A plastic cap closes the back of a robot joint. Dust must not get in between its edge and the cast shell below.

- The shell's edge lies in a plane tilted 21.5°, high at the front. The cap's edge runs parallel to it, 1.0 mm away.
- Seen along the joint's axis, the cap's outside radius at that edge is 55.9 mm in front, 57.8 at the sides and 58.6 at 140° from the front. Its wall is 2.2 mm thick.
- The shell's opening has a radius of 54.0 mm in front, 56.0 at the sides and 57.3 at 140°.
- Beyond 140° on each side the cap drops to another surface, which has its own seal.
- Three M3 screws pull the cap down onto stops, so the seal must not need much force.
- It must stay in place while the cap is off, and not show from outside.
- Need: 900 a year.

The gap is fixed by stops, so the seal has to be soft and thicker than the gap. Foam 1.5 mm thick is squeezed to 1.0 mm, a third, which takes up small errors in the casting and the cap without bending the cap.

It is a flat horseshoe reaching 140° to each side, laser cut from self-adhesive sheet. A change of outline then costs no new die, and the adhesive holds it on the shell when the cap comes off.

Because the edge is tilted, the flat outline is longer than the view along the axis: lengths from front to back grow by 1 / cos 21.5° = 1.075. The strip is 2.4 mm wide in the axial view and, on the shell, starts 0.1 to 0.4 mm inside the cap's outside. From the side its edge still shows in the 1.0 mm gap, so the foam must be black like the cap, to look like the gap's shadow. Of the strip's width, 0.9 to 1.9 mm bears on the shell, least some 12° short of the two ends; the rest overhangs the opening.

The model, in build123d:

```python
"""Large cap gasket, lying flat: z = 0 is the edge of the shell (the jaws), x points to its high front, and the joint's axis crosses the origin."""

import math
from bisect import bisect
from types import SimpleNamespace as Sizes
from build123d import *

BOND = 0.02
LEAD = 0.5
MELT_RADIUS = 0.5  # in the inside corners of moulded pieces


def spaced(count, first=0.0):
    return [first + 360 * k / count for k in range(count)]


def circle(r, angles, d, length=0, deep=0):
    """A ring of screws or pins: its radius, their angles, diameter and length, and how deep their holes are tapped or reamed."""
    return Sizes(r=r, angles=angles, d=d, length=length, deep=deep)


SLANT = 21.5  # of the jaws' edge, from square to the joint's axis
CAP_GAP = 1.1  # along the joint's axis; 1.0 square to the edge
GASKET = Sizes(thick=1.5, squeezed=1, wide=2.4, inset=0.2, half_span=140, tail_span=35)  # soft foam against dust
TIE = Sizes(wide=1.8, thick=0.8, head=2.5, hole=2.2, room=5)  # holds the harness on the board, in front of its plugs
BOARD = 1.6
KEY_PIN = Sizes(d=3, z=-2.5, notch=3.05, deep=4.5)  # clocks a neck on its spigot
TUBE_BOSS = Sizes(wall=5, high=5, stop=0.8, screw_z=-2.5, access=4)  # in an output flange: two set screws hold the cable tube there
ENCODERS = Sizes(motor_ring=0.7, ceiling=4.2, bearing=4.6, floor=6.5, output_ring=7, wide=3, web=1, room=1, boss=1.8)
BEND = 3.2  # a cable's bend radius, times its diameter
LARGE = Sizes(
    name="Large", r=59, length=76, top=135, centre=63, neck=80,
    belly=[(0, 61.3), (28, 63.3), (55, 64), (80, 63.2), (100, 61.5), (124, 58.3)],  # z, radius of the jaws
    edge=99, slot=18, corners=(12, 10),  # the jaws' edge over the axis, half the gap between them, their corner radii
    band_r=57, band_w=10.5, seat_r=55.5,
    skirt=[(58.7, 77), (57.8, 100), (55.3, 127)], rim_r=46.5, wall=2.2, tail=-48,
    disc=Sizes(r=29.8, seat=130.6, crown=133.6, skirt_r=25.6, tongue=5, notch=None),
    # From here on the inside
    throat=[(57.3, 85), (53.5, 125)], ledge=(81, 88), ledge_r=43, ledge_from=-15, ledge_gap=14, spot=9.5,
    spigot_r=50, overlap=4, dish_r=43, web=6, pilot=2, pilot_r=32, tube_r=10, tube_bore=9, tube_bearing=(20, 27, 4),
    gear_r=55, gear=(16, 38), spline_r=42.5, flex_r=31, race_r=44.5, roller=3, cam=(8.5, 22),  # hat-type reducer, size 25
    gear_ring=(90, 1.8), spline_ring=(66, 1.3), seal=(30, 40, 4), nose_seal=(20, 28, 4),
    bearing=(30, 42, 7), bearings=(43.5, 73.5), lip_r=19, shoulder_r=16.9, washer=(36, 41.5, 0.4, 3),
    bore_r=12, nose_r=14, flat=13.5, rotor_seat=18, collar_r=20,
    stator_r=44, stator=(50.5, 70.5), stack=20, windings=(46.5, 74.5), relief_r=42.5, rotor_r=30, rotor=(54, 71), magnets=(50, 71), shield_r=55.5, shield_boss=25,
    brake_r=36, brake=(83, 99), disc_r=26.5, hub=(16.5, 18), ring_r=(16, 20), board=112, post=12, board_r=50, board_hole=14, pad=(12, 24),
    lead_r=39.5, lead=4, lead_slot=12, harness=5, motor_plug=(9, 16, 7), motor_pins=(4, 1.8), plug_x=46.5,
    neck_screws=circle(55.5, spaced(12, 15), 4, 12), neck_z=-4.7, key_length=10, set_angles=(56, 146), flange_screws=circle(38.5, spaced(16), 4, 12, 8),
    gear_screws=circle(51, spaced(12, 15), 4, 30, 9.5), shield_screws=circle(49, spaced(3), 3, 10, 6.5),
    jaw_screws=circle(49, [-96, -72, -48, -24, 24, 48, 72, 96], 5, 20, 9.5), dowels=circle(49, [-60, 60], 4, 20, 9),
    brake_screws=circle(31, spaced(3, 60), 3, 30, 7),
    grams=Sizes(flexspline=640, spline=440, cam=160, stator=460, rotor=250, brake=290, disc=10, hub=35, rings=(6, 11), tube_bearing=(2, 4)),
    rated=126, peak=184, motor="88 x 20, 48 V, 0.11 N m/A, 1.7 N m rated, 4.5 N m peak", size=25, holds=2,
)
SMALL = Sizes(
    name="Small", r=40, length=55, top=97, centre=40, neck=55,
    belly=[(0, 41.8), (18, 42.7), (35, 43), (55, 42.8), (86, 42)],
    edge=70, slot=11.5, corners=(9, 9),
    band_r=38, band_w=8, seat_r=37,
    skirt=[(39.7, 56), (39.4, 72), (38.9, 90)], rim_r=32, wall=2, tail=-32,
    # From here on the cap's end and the inside
    disc=Sizes(r=23.8, seat=96, crown=98.2, skirt_r=13, tongue=2.8, notch=(0.8, 5)),
    throat=[(38.4, 55), (37.3, 58), (37.3, 90)], ledge=(58.5, 63.5), ledge_r=27.5, ledge_from=-7, ledge_gap=8, spot=8,
    spigot_r=32, overlap=2.5, dish_r=26, web=4, pilot=1.5, pilot_r=17.6, tube_r=6, tube_bore=5, tube_bearing=(12, 18, 4),
    gear_r=35, gear=(11, 27.5), spline_r=25, flex_r=17.3, race_r=26, roller=2, cam=(6, 16),  # hat-type reducer, size 14
    gear_ring=(52, 1.5), spline_ring=(37, 1), seal=(17, 23, 3), nose_seal=(12, 16, 3),
    bearing=(17, 26, 5), bearings=(31.5, 51.5), lip_r=11, shoulder_r=9.9, washer=(21.5, 25.5, 0.25, 2.2),
    bore_r=6.5, nose_r=8, flat=7.5, rotor_seat=11, collar_r=12,
    stator_r=25, stator=(37, 52.7), stack=8, windings=(37, 52.7), relief_r=25.3, rotor_r=15, rotor=(39.5, 50), magnets=(39.5, 50), shield_pilot=(28, 53), shield_r=37, shield_boss=15,
    brake_r=21, brake=(59, 71), disc_r=14, hub=(9.3, 10.3), ring_r=(9, 13), board=82.5, post=8, board_r=35, board_hole=9, pad=(7, 10),
    lead_r=23.2, lead=2.5, lead_slot=8, harness=4, motor_plug=(7, 13, 5), motor_pins=(3, 1.1), plug_x=31,
    neck_screws=circle(37, spaced(8, 22.5), 3, 10), neck_z=-3.6, key_length=8, set_angles=(45, 135), flange_screws=circle(22, spaced(8, 22.5), 3, 10, 7),
    gear_screws=circle(32, spaced(8, 22.5), 3, 25, 9.5), shield_screws=circle(32.5, spaced(3), 3, 10, 8),
    jaw_screws=circle(32.5, [-90, -40, 40, 90], 4, 16, 9), dowels=circle(32.5, [-65, 65], 3, 14, 6),
    brake_screws=circle(17.5, spaced(3, 60), 2.5, 20, 4.3),
    grams=Sizes(flexspline=210, spline=125, cam=40, stator=66, rotor=20, brake=80, disc=2, hub=9, rings=(2, 5), tube_bearing=(1, 2)),
    rated=13, peak=33, motor="50 x 8, 48 V, 0.09 N m/A, 0.3 N m rated, 0.9 N m peak", size=14, holds=0.3,
)
for j in (LARGE, SMALL):
    j.post_r = j.brake_screws.r
    j.rim_of_flange = j.gear_r - 0.4  # a neck reaches into the housing's mouth as far as this rim, which keeps its screws over two diameters from its end
    j.spigot = j.band_w + 0.5
    j.floor = j.board + BOARD + j.post  # the cap's underside, where it sits on the posts
    j.rings = (j.brake[1] + ENCODERS.motor_ring, j.brake[1] + ENCODERS.output_ring)
    j.tie_r = BEND * j.harness + TIE.room / 2  # just past the harness's bend
    j.nose = j.cam[0] + j.nose_seal[2] + LEAD  # the motor shaft's front end
    j.brake_seat = j.brake[0] - j.brake_screws.deep + j.brake_screws.length  # of the screws through encoder carrier and brake
    j.set_screws = circle(j.tube_r + TUBE_BOSS.wall, j.set_angles, 3, 5)
    j.key_pin = circle(j.gear_r - 0.5, [0], KEY_PIN.d, j.key_length)
LARGE.shield_pilot = (LARGE.stator_r + BOND, LARGE.bearings[1])  # a large end shield is centred in the stator's own bore
CAP_FLOOR = 2  # under the cap screws
TRIM = Sizes(r=37.3, inner_r=30)  # the ring in a large cap
LARGE.recess = [(TRIM.r + 0.3, LARGE.top), (TRIM.r, LARGE.floor + CAP_FLOOR)]
SMALL.recess = [(SMALL.disc.r + 0.25, SMALL.top), (SMALL.disc.r + 0.2, SMALL.disc.seat - GASKET.squeezed), (21.2, SMALL.disc.seat - GASKET.squeezed), (21, SMALL.floor + CAP_FLOOR)]
LARGE.disc_gasket, SMALL.disc_gasket = (TRIM.r - MELT_RADIUS, LARGE.recess[1][1]), (SMALL.disc.r, SMALL.recess[1][1])  # outer radius, z


def polar(r, angle, z=0.0):
    return Vector(r * math.cos(math.radians(angle)), r * math.sin(math.radians(angle)), z)


def through(rows, at):
    """The value at a place on a smooth curve through rows (place, value); straight beyond their ends."""
    k = min(max(bisect(rows, (at,)) - 1, 0), len(rows) - 2)

    def slope(i):
        m = min(max(i, 1), len(rows) - 2)
        (x0, a), (x1, b), (x2, c) = rows[m - 1:m + 2]
        p, q = (b - a) / (x1 - x0), (c - b) / (x2 - x1)
        return p + (q - p) * (2 * rows[i][0] - x0 - x1) / (x2 - x0)

    (x0, a), (x1, b) = rows[k:k + 2]
    t, h = (at - x0) / (x1 - x0), x1 - x0
    if not 0 <= t <= 1:
        return a + slope(k) * (at - x0) if t < 0 else b + slope(k + 1) * (at - x1)
    return (1 + 2 * t) * (1 - t) ** 2 * a + t * (1 - t) ** 2 * h * slope(k) + t * t * (3 - 2 * t) * b + t * t * (t - 1) * h * slope(k + 1)


def gasket_edge(j, inset):
    """Points in the plane of the jaws' edge that lie so far inside the cap's skirt."""
    slope, rows = math.tan(math.radians(SLANT)), [(z, r) for r, z in j.skirt]
    angles = [GASKET.half_span * k / 4 for k in range(-4, 5)]
    points = [polar(through(rows, j.edge + CAP_GAP + polar(j.r, a).X * slope) - inset, a) for a in angles]
    return [(p.X * math.hypot(1, slope), p.Y) for p in points]


j = LARGE
points = gasket_edge

outer, inner = points(j, GASKET.inset), points(j, GASKET.inset + GASKET.wide)
with BuildPart() as part:
    with BuildSketch():
        with BuildLine():
            for edge in (outer, inner):
                for k in range(0, len(edge) - 1, 2):
                    ThreePointArc(*edge[k:k + 3])
            Line(outer[0], inner[0])
            Line(outer[-1], inner[-1])
        make_face()
    extrude(amount=GASKET.thick, dir=(0, 0, 1))

result = part.part
```
